Design the barrel of a hand pump that screws into a jack's iron base. Worst pressure is 77 MPa. Heights are from the floor of its port.

- Port: M20 x 1.5 from 2.3 mm to the top of the boss at 15 mm. A copper ring, 14 x 18 x 1.5 mm, lies on the floor and seals.
- Inlet valve: a 6 mm ball in a pocket in the floor, 3.5 mm off the axis. The barrel must keep it from escaping, yet let oil by.
- Plunger: 11.96 mm. Its head comes to rest on the barrel's top at 53 mm, with 42 mm of plunger below the head. It lifts by up to 23 mm.
- Seal on the plunger: an 11.5 x 2 O-ring with a 1.4 mm back-up ring above it, in a gland 4 mm wide. It keeps oil in and air out.

Above the boss, stay within 24 mm diameter, clear of the linkage. Tightened with a spanner; 3,000 a year.

The barrel stands on the copper ring, so it runs from 1.5 to 53 mm and is 51.5 mm long. I turn it from C45 bar.

The bore is drilled and then reamed to 12 mm, 44 mm deep, which leaves 2 mm below the plunger's end. Below the drill's cone only a 4 mm hole goes on to the bottom. The 6 mm ball cannot enter it, and oil flows through the gap that the ring leaves under the barrel.

The seal's groove starts 36 mm above the barrel's lower end. At full lift the plunger's end is at 32.5 mm, so it never leaves the seal.

That groove, 15.3 mm in diameter, is the weakest place. With 22 mm outside, 77 MPa gives a hoop stress of about 221 MPa, which C45 carries.

About 9 mm of full thread engages. Oil under the barrel could lift it with 11 kN, and the thread sees about 40 MPa of shear. Two flats, 19 mm apart over the top 10 mm, take the spanner.

CAD program (OpenSCAD, mm):

```openscad
// Pump body. Heights here count from its lower end, which stands 1.5 mm above the port's floor.

$fn = 96;
eps = 0.01;

GLAND_W = 4;
PUMP_THREAD = 20;
WAY_D = 4;
POINT = tan(31) / 2;  // length of a 118 degree drill point per mm of diameter
PUMP_D = 22;
PUMP_L = 51.5;
PUMP_AF = 19;
PUMP_FLAT = 10;
PUMP_OUTSIDE = [[18, 0], [18, 3.2], [PUMP_THREAD, 4.2], [PUMP_THREAD, 18], [PUMP_D, 19], [PUMP_D, PUMP_L - 0.5], [PUMP_D - 1, PUMP_L]];
PUMP_BORE = 12;
PUMP_DRILL = 11.8;
PUMP_DEPTH = 44;
PUMP_MOUTH = [[PUMP_BORE + 1.2, PUMP_L], [PUMP_BORE, PUMP_L - 1]];
PUMP_GROOVE = [15.3, 36, 36 + GLAND_W];  // diameter, from, to; O-ring 11.5 x 2, which holds oil in and air out

// A body of revolution about z from a half section of [diameter, height].
module turned(section) {
    rotate_extrude()
        polygon([for (p = section) [p[0] / 2, p[1]]]);
}

module groove(d, outer, start, end) {
    turned([[d, start], [outer, start], [outer, end], [d, end]]);
}

module drill(d, depth) {
    rotate([180, 0, 0])
        turned([[0, -2], [d, -2], [d, depth], [0, depth + POINT * d]]);
}

difference() {
    turned(concat(
        PUMP_OUTSIDE,
        PUMP_MOUTH,
        [[PUMP_BORE, PUMP_L - PUMP_DEPTH], [WAY_D, PUMP_L - PUMP_DEPTH], [WAY_D, 0]]
    ));
    translate([0, 0, PUMP_L])
        drill(PUMP_DRILL, PUMP_DEPTH + 1);
    groove(PUMP_DRILL, PUMP_GROOVE[0], PUMP_GROOVE[1], PUMP_GROOVE[2]);
    // spanner flats
    for (a = [0, 180])
        rotate([0, 0, a])
            translate([PUMP_AF / 2, -PUMP_D, PUMP_L - PUMP_FLAT])
                cube([PUMP_D, 2 * PUMP_D, PUMP_FLAT + eps]);
}
```
